- Carries the slipping clutch of a walking toy and drives a crank at each end. Positions are from the middle of the shaft.
- A gear with a 3.1 mm bore sits from 3.1 to 5.7 mm. It slips round the shaft.
- A clutch plate with a 2.9 mm bore is pressed on from 5.7 to 8.65 mm and must stop exactly at 5.7.
- A coil spring, 3.4 mm inside and 4.8 mm outside, pushes the gear toward the plate. It needs a seat at -4 mm and presses with up to 17 N.
- Two identical acetal cranks with 2.9 mm bores go on from 8.8 to 13 mm at each end. Their throws must always stand 180° apart.
- The bores of plate and cranks have a flat, 0.85 mm from the axis. In the cranks it faces at right angles to the throw.
- The gearbox wall is at -6.3 mm.
- Each crank turns in a bearing at 9.5 mm, and its pin takes up to 60 N at 15.3 mm.
- 100,000 pieces a year.

Everything is threaded on from one end except one crank, so the only raised feature is a collar for the spring. It is 5 mm across and 1.5 mm thick, and ends 0.8 mm short of the gearbox wall. Cold heading upsets it from 3 mm C10C wire without waste.

The cranks bend it with 60 N × 5.8 mm, about 190 MPa at the flat, which cold-drawn wire bears.

Each end has a flat, 0.9 mm from the axis, and both face the same way. Since the cranks are identical and face each other, they can only go on half a turn apart. The longer flat begins at 5.7 mm, and its step is the stop for the clutch plate.

The spring pushes the plate away from that step, so the press fit must hold it. The shaft is 0.1 mm larger than the bores. The seats stay smooth, because the gear's running bore has to pass over one of them.

The part in CadQuery (millimetres):

```python
"""Crank shaft. The clutch spring stands on its collar."""

import cadquery as cq

CASE_INNER_X = (-6.3, 8.8)
SHAFT_D = 3
CRANK_SHAFT_L = 26
SHAFT_FLAT = 0.9  # from the axis, square to the throw: the two like cranks go on only 180 deg apart
COLLAR_D, COLLAR_T = 5, 1.5  # upset from the wire
CLUTCH_X = 5.7
COLLAR_X = -4

SHAFT_FLATS = [(-CRANK_SHAFT_L / 2, -CASE_INNER_X[1]), (CLUTCH_X, CRANK_SHAFT_L / 2)]

collar = cq.Workplane("XY", origin=(0, 0, COLLAR_X - COLLAR_T)).circle(COLLAR_D / 2).extrude(COLLAR_T)

shaft = (
    cq.Workplane("XY")
    .circle(SHAFT_D / 2)
    .extrude(CRANK_SHAFT_L / 2, both=True)
    .edges("%CIRCLE")
    .chamfer(0.1 * SHAFT_D)
    .union(collar)
)

for start, end in SHAFT_FLATS:
    flat = cq.Workplane("XY", origin=(0, SHAFT_FLAT, start)).box(
        4, 2 - SHAFT_FLAT, end - start, centered=(True, False, False)
    )
    shaft = shaft.cut(flat)

result = shaft
```
